- Job: shield a robot's 13 mm wiring bundle where it leaves a hub lid and enters the shoulder wall beside it.
- Datum: hub axis on the lid's top; x toward the wall, z up.
- Lid slot: x = −14 to 83, up to 36 mm wide, centred near y = −2 at the rear and −18 at the wall.
- Lid threads: M4 at (−32, −18), (40, −58), (40, 30).
- Shoulder wall: nearest at x = 86, 35 mm above the lid; it leans back to x = 88 at z = 50 and x = 90 at z = 74, and stands at x = 92 at lid level. It has a 25 mm cable hole centred at y = −20, z = 50.
- An upright web starts at y = 40.
- Lid and shoulder turn together, so nothing moves inside.
- Spatter and dust fall from above; people knock it when cleaning.
- The bundle is already in place when this piece is fitted.
- Yearly need: 1,500.

The piece must drop over a laid bundle and survive knocks, so I mould it in NBR as an open-bottomed hood. A rigid hood would dent or crack.

It stands 74 mm high with a 2.5 mm wall, which thins to about 1.4 mm in front, above the mouth. The plan is round at the back, where the bundle rises, and flat toward the shoulder. Its sides lean inward to leave the mould.

The front has a round-topped mouth, about 30 mm wide near the top and 66 mm high, centred at y = −19. It spans the 25 mm cable hole and stays open at the bottom, so the bundle needs no threading through.

A 3 mm flange covers the slot's surroundings and takes three M4 screws through 4.5 mm holes. It ends at y = 37, 3 mm from the web, and at x = 84, 8 mm from the wall at that height and 2 mm short of the wall's nearest point.

A plain mouth leaves the bundle bare at the wall: the hood's front over the mouth ends at x = 80, the wall there stands at x = 89, and spatter falls through the 9 mm between. So the mouth's round top has a lip 2.5 mm thick, 10 mm long at its crest and 8 mm at its ends. Its edge follows the wall's lean about 1 mm past the wall's face, so the soft rubber presses lightly on it. As the wall leans back, the lip meets it only near the end of its way down. The mould's lower half shapes the lip's underside together with the mouth, and the rubber gives at the slight undercut below the lip's ends.

The model, in FreeCAD:

```python
"""Cable boot."""

import math
import FreeCAD as App
import Part
from FreeCAD import Vector

SHUT_OFF = 3  # draft of a moulded window, where the mould's halves shut on each other
CLEAR = {4: 4.5}  # ISO 273


def polar(r, angle, at=(0, 0)):
    return at[0] + r * math.cos(math.radians(angle)), at[1] + r * math.sin(math.radians(angle))


def corners_of(outline):
    """Each circle with the angle of the outward normal where the band meets it, and the angle that the band turns there."""
    normals = [math.degrees(math.atan2(b[1] - a[1], b[0] - a[0]) - math.acos((a[2] - b[2]) / math.hypot(b[0] - a[0], b[1] - a[1]))) for a, b in zip(outline, outline[1:] + outline[:1])]
    return [(*c, on, (off - on) % 360) for c, on, off in zip(outline, normals[-1:] + normals, normals)]


def grown(outline, by):
    return [(x, y, r + by) for x, y, r in outline]


def sketch(level, outline):
    arcs = [[Vector(*polar(r, on + turn * f, (x, y)), level) for f in (0, 0.5, 1)] for x, y, r, on, turn in corners_of(outline)]
    edges = []
    for arc, following in zip(arcs, arcs[1:] + arcs[:1]):
        edges.append(Part.Arc(*arc).toShape())
        edges.append(Part.LineSegment(arc[2], following[0]).toShape())
    return Part.Wire(edges)


def dome(rim, brim, crown, levels, wall=0):
    """A drafted wall from rim to brim that rolls over into a flat crown. With a wall: the room inside it."""
    rim, brim, crown = grown(rim, -wall), grown(brim, -wall), grown(crown, -wall / 3)
    height = levels[2] - wall - levels[1]
    skirt = Part.makeLoft([sketch(levels[0] - bool(wall), rim), sketch(levels[1], brim)], True, True)
    quarter = [polar(1, angle) for angle in range(0, 76, 15)]
    sections = []
    for c, s in quarter:
        f = (1 - c) / (1 - quarter[-1][0])
        outline = [tuple(u + (v - u) * f for u, v in zip(a, b)) for a, b in zip(brim, crown)]
        sections.append(sketch(levels[1] + height * s / quarter[-1][1], outline))
    cap = Part.makeLoft(sections, True, False, False, 8)
    return skirt.fuse(cap).removeSplitter()


def arch(y, half, top, start, end):
    """The room of a round-topped notch along x, in a moulding whose rim is at z = 0."""
    foot = half + (top + 1) * math.tan(math.radians(SHUT_OFF))
    r = half - 1
    side = half - r * math.tan(math.radians((90 - SHUT_OFF) / 2))
    middle = (90 + SHUT_OFF) / 2
    right = [Vector(start, *polar(r, a, (y + side, top - r))) for a in (SHUT_OFF, middle, 90)]
    left = [Vector(start, *polar(r, a, (y - side, top - r))) for a in (90, 180 - middle, 180 - SHUT_OFF)]
    foot_left, foot_right = Vector(start, y - foot, -1), Vector(start, y + foot, -1)
    profile = Part.Wire([
        Part.LineSegment(foot_left, foot_right).toShape(),
        Part.LineSegment(foot_right, right[0]).toShape(),
        Part.Arc(*right).toShape(),
        Part.LineSegment(right[2], left[0]).toShape(),
        Part.Arc(*left).toShape(),
        Part.LineSegment(left[2], foot_left).toShape(),
    ])
    return Part.Face(profile).extrude(Vector(end - start, 0, 0))


BOOT_SCREWS = [(-32, -18), (40, -58), (40, 30)]


def boot_mouth(lip=0):
    """It opens toward the shoulder. With a lip: the mouth and that thickness round it."""
    return arch(-19, 15 + lip, 66 + lip, 66, 92)


def boot_lip():
    """Roofs the bundle up to the shoulder's leaning wall; 1 mm too long, so that it presses on it. The mouth hollows it."""
    corners = [(72, 50), (89, 50), (91, 74), (72, 74), (72, 50)]
    profile = Part.makePolygon([Vector(x, -50, z) for x, z in corners])
    return boot_mouth(2.5).common(Part.Face(profile).extrude(Vector(0, 60, 0)))


def boot_body(wall=0):
    rim = [(8, -10, 30), (73, -44, 10), (73, 15, 10)]
    brim = [(14, -10, 29), (72, -43, 10), (72, 14, 10)]
    crown = [(46, -16, 12), (72, -26, 7), (72, -8, 7)]
    boot = dome(rim, brim, crown, (0, 22, 74), wall)
    if wall:
        return boot.fuse(boot_mouth()).removeSplitter()
    flange = [(-32, -18, 7), (40, -58, 7), (74, -47, 10), (74, 27, 10), (0, 27, 10)]
    narrowed = grown(flange, -3 * math.tan(math.radians(3)))
    boot = boot.fuse(Part.makeLoft([sketch(0, flange), sketch(3, narrowed)], True, True)).removeSplitter()
    return boot.fuse(boot_lip()).removeSplitter()


blank = boot_body()
core = boot_body(2.5)

piece = blank.cut(core)
for x, y in BOOT_SCREWS:
    piece = piece.cut(Part.makeCylinder(CLEAR[4] / 2, 3.5, Vector(x, y, -0.5)))

result = piece.removeSplitter()
Part.show(result)
```
